A plastic outlet body sits on a powder-coated aluminium cover, and the joint between them has to keep out 1 mm wires (IP40, indoors). Please design the seal; 3,000 a year.

All positions are from the outlet's middle. The body's lower edge is a wall 2 mm thick, 116 x 177 outside with 5 mm corners, and it stops 1 mm above the cover. Four round feet, 12 mm across, set that height; they stand at (−46, −75), (−46, 75), (46, 75) and (46, −70). Only four M4 screws pull the body down, so the seal must be soft. The cover has windows that reach x ±51 and y ±64, and the seal mustn't hang over them. Nothing of it should show outside the body. It gets disturbed only when the outlet is replaced.

Four small screws can't press a solid rubber ring evenly round a frame this long, so the seal is closed-cell foam, 1.5 mm thick. The feet stop the body at 1 mm, which squeezes it by a third whatever the torque.

The outside is 114 x 175 mm, 1 mm inside the body's edge all round, which brings its edge under the middle of the wall. Soft foam, die-cut and laid by hand, can be half a millimetre out; if it were only 0.2 inside, 0.3 of it could show. The corners are 4 mm, concentric with the body's: with 5 mm ones, foam that's half a millimetre out both ways would miss the wall there. The opening, 105.6 x 166.6, clears the screw feet by 0.8 mm and keeps the foam 1.8 mm back from the windows. With only 0.3 at the feet, the same half millimetre could put foam under one. That leaves a frame 4.2 mm wide. The wall above it is only 2, but a narrower strip of foam would be hard to lay straight. Even this one needs help, so it's laid round a template pegged in the cover's four screw holes.

It's a flat frame, so a steel-rule die cuts it from sheet in one stroke.

The model, in build123d:

```python
"""Outlet gasket."""

from build123d import *

OUTLET_W = 116
OUTLET_L = 177
OUTLET_R = 5
GASKET_T = 1.5
GASKET_W = 4.2
GASKET_INSET = 1  # brings the foam's edge under the middle of the body's wall
GASKET_RIM = (OUTLET_W - 2 * GASKET_INSET, OUTLET_L - 2 * GASKET_INSET, OUTLET_R - GASKET_INSET)
GASKET_WINDOW = (GASKET_RIM[0] - 2 * GASKET_W, GASKET_RIM[1] - 2 * GASKET_W, OUTLET_R / 2)

with BuildPart() as gasket:
    with BuildSketch():
        RectangleRounded(*GASKET_RIM)
        RectangleRounded(*GASKET_WINDOW, mode=Mode.SUBTRACT)
    extrude(amount=GASKET_T)

result = gasket.part
```
